The side plate of a grapple's frame is 15 mm thick, too little by itself where a jaw pivots. This part reinforces its outer face there.

- Datum: the pivot's centre. A boss 90 mm in diameter passes through and is welded in. The frame plate is rounded to 62 mm about the same centre; above that its edge runs straight to a corner 30 mm inboard of the pivot and 84 mm above it.
- A stop block for the open jaw is welded on top. It reaches from 104 mm inboard to 4 mm outboard, and from 30 mm below to 86 mm above the pivot.
- The jaw's lug swings 19 mm outside the frame plate. Keep at least 5 mm for a bush flange and shims.
- Loads: up to 260 kN outward on the boss, when one jaw jams, and 41 kN inward on the stop, 73 mm above the pivot.
- Outdoors, painted with the frame. 240 a year.

With 15 mm alone, the boss would press on its hole with 260,000 / (90 x 15) = 193 MPa. A 12 mm doubler brings that to 107 MPa and still leaves 7 mm for the flange and shims.

The outline follows what it carries. Round the boss it has a radius of 58 mm, 4 mm inside the frame's edge, so there is a step for the seam. Inboard it swells into a heel of 42 mm radius under the stop's lower end, and it rises to a peak 92 mm above the pivot under the stop's face. That leaves a rim of about 6 mm outside the block there for its weld, and the push on the stop spreads into the frame over a long seam. Under the stop's face the peak stands up to 25 mm past the frame plate's edge; the seam there runs on the doubler's back, along that edge.

S355 matches the frame. It is a flat laser-cut piece; the hole is 90.4 mm, so the boss drops in without fitting.

The model, in build123d:

```python
"""Doubler. X runs outboard and Y up; the origin is on the grapple's middle line, so the pivot's centre is at (300, 446)."""

from math import asin, atan2, cos, degrees, dist, radians, sin
from build123d import *

def polar(radius, angle, centre=(0, 0)):
    return (centre[0] + radius * cos(radians(angle)), centre[1] + radius * sin(radians(angle)))


def bearing_of(a, b):
    return degrees(atan2(b[1] - a[1], b[0] - a[0]))


PIVOT_X, PIVOT_Z = 300, 446         # jaw pivots
SLIP = 0.4                          # play of a cut hole or notch on what is welded into it
DOUBLER_T, DOUBLER_R, DOUBLER_HEEL, HEEL_R = 12, 58, (230, 438), 42
DOUBLER_PEAK = [(310, 538), (278, 538)]
BOSS_D = 90


def wrap(*stations):
    """The outline that runs anticlockwise through points (x, y) and round circles (x, y, r); a negative r is hollow."""
    rings = [(*station, 0)[:3] for station in stations]
    ways = [bearing_of(a, b) - 90 - degrees(asin((b[2] - a[2]) / dist(a[:2], b[:2]))) for a, b in zip(rings, rings[1:] + rings[:1])]
    with BuildSketch() as sketch:
        with BuildLine():
            for a, b, before, after in zip(rings, rings[1:] + rings[:1], ways[-1:] + ways, ways):
                if a[2]:
                    middle = before + (after - before) % 360 / 2 - (180 if a[2] < 0 else 0)
                    ThreePointArc(polar(a[2], before, a), polar(a[2], middle, a), polar(a[2], after, a))
                Line(polar(a[2], after, a), polar(b[2], after, b))
        make_face()
    return sketch.sketch


def doubler(*upper_edge):
    with BuildPart() as pad:
        with BuildSketch():
            add(wrap((*DOUBLER_HEEL, HEEL_R), (PIVOT_X, PIVOT_Z, DOUBLER_R), *DOUBLER_PEAK, *upper_edge))
            with Locations((PIVOT_X, PIVOT_Z)):
                Circle((BOSS_D + SLIP) / 2, mode=Mode.SUBTRACT)
        extrude(amount=DOUBLER_T)
    return pad.part


result = doubler()
```
